The power electronics of a survey boat stand on one plate, wired on the bench and lowered into a polyethylene tub.

Positions from the plate's middle, port and aft positive, in mm:
- Tub floor: M6 threads at ±150, ±350. The flat floor is about 375 × 1,050.
- Two motor drivers at ±88, +150, each on four M4 screws, ±50 and ±93 from its middle.
- The other units have two M4 screws each, fore and aft of their middles: contactors ±105, -30 (±39); winch driver 0, -250 (±63); battery combiner 105, -170 (±38); fuse blocks ±105, +310 (±43); bilge pump 0, +320 (±38); leak sensor 0, -80 (±20).
- Feet are 4 mm thick; screws are M4 × 8. No access from below.
- Total carried 5.5 kg.
- Bilge water may reach it; temperature may move 30 K from assembly.
- 12 a year.

With no access from below, every unit screws into the plate itself, so the plate must hold a thread. Aluminium 6061, 5 mm thick, gives an M4 screw its full 4 mm of reach. It is laser cut, tapped and anodised against bilge water.

The outline is 340 × 740 mm. The rearmost screw, the pump's, lies 358 mm from the middle, which leaves 12 mm to the edge. There are 24 threads for the units.

The floor grows much more than the plate. From the middle to a corner screw is 381 mm, and 30 K moves the two apart by 381 × 157 × 10⁻⁶ × 30 = 1.8 mm. Round holes would strain the floor. So the four fixing holes are slots, 11 × 6.6 mm, each pointing at the middle, which gives an M6 screw 2.5 mm each way while the plate stays centred.

CAD program (CadQuery, mm):

```python
"""Power plate. x runs to port and y aft; y counts from the boat's datum, so the plate's middle lies at x = 0, y = 1850, and its underside on z = 0."""

import math
import cadquery as cq

CLEAR = {3: 3.4, 4: 4.5, 5: 5.5, 6: 6.6, 8: 9, 10: 11, 12: 13}
POWER_PLATE, POWER_PLATE_Y, POWER_SCREW = (340, 740, 5), 1850, (150, 350)
POWER_SLOT = 11  # each points at the plate's middle, so that the tub's floor may grow and shrink under it
POWER_UNITS = {"Motor driver": ((120, 170, 65), [(88, 2000), (-88, 2000)]), "Contactor": ((56, 62, 70), [(105, 1820), (-105, 1820)]),
               "Winch driver": ((70, 110, 35), [(0, 1600)]), "Combiner": ((70, 60, 30), [(105, 1680)]),
               "Fuse block": ((50, 70, 35), [(105, 2160), (-105, 2160)]), "Bilge pump": ((60, 60, 65), [(0, 2170)]), "Leak sensor": ((24, 24, 20), [(0, 1770)])}
FOOT_REACH = 8


def both(half, middle=0):
    return middle - half, middle + half


def corners(x, y, at=(0, 0)):
    return [(at[0] + i * x, at[1] + j * y) for j in (-1, 1) for i in (-1, 1)]


def plate(w, h, t, radius=4):
    """A plate on z = 0 with rounded corners."""
    return cq.Workplane("XY").box(w, h, t, centered=(True, True, False)).edges("|Z").fillet(radius)


POWER_FEET = corners(*POWER_SCREW, (0, POWER_PLATE_Y))


def unit_feet(size, at=(0, 0)):
    w, length = size[:2]
    return [(at[0] + x, at[1] + y) for y in both(length / 2 + FOOT_REACH) for x in (both(w / 2 - 10) if w > 115 else (0,))]


def unit_screws(units):
    return [xy for size, places in units.values() for at in places for xy in unit_feet(size, at)]


p = plate(*POWER_PLATE, 10).translate((0, POWER_PLATE_Y, 0))

for x, y in POWER_FEET:
    angle = math.degrees(math.atan2(y - POWER_PLATE_Y, x))
    p = p.cut(cq.Workplane("XY").center(x, y).slot2D(POWER_SLOT, CLEAR[6], angle).extrude(POWER_PLATE[2]))

p = p.cut(cq.Workplane("XY").pushPoints(unit_screws(POWER_UNITS)).circle(4 / 2).extrude(POWER_PLATE[2]))

result = p
```
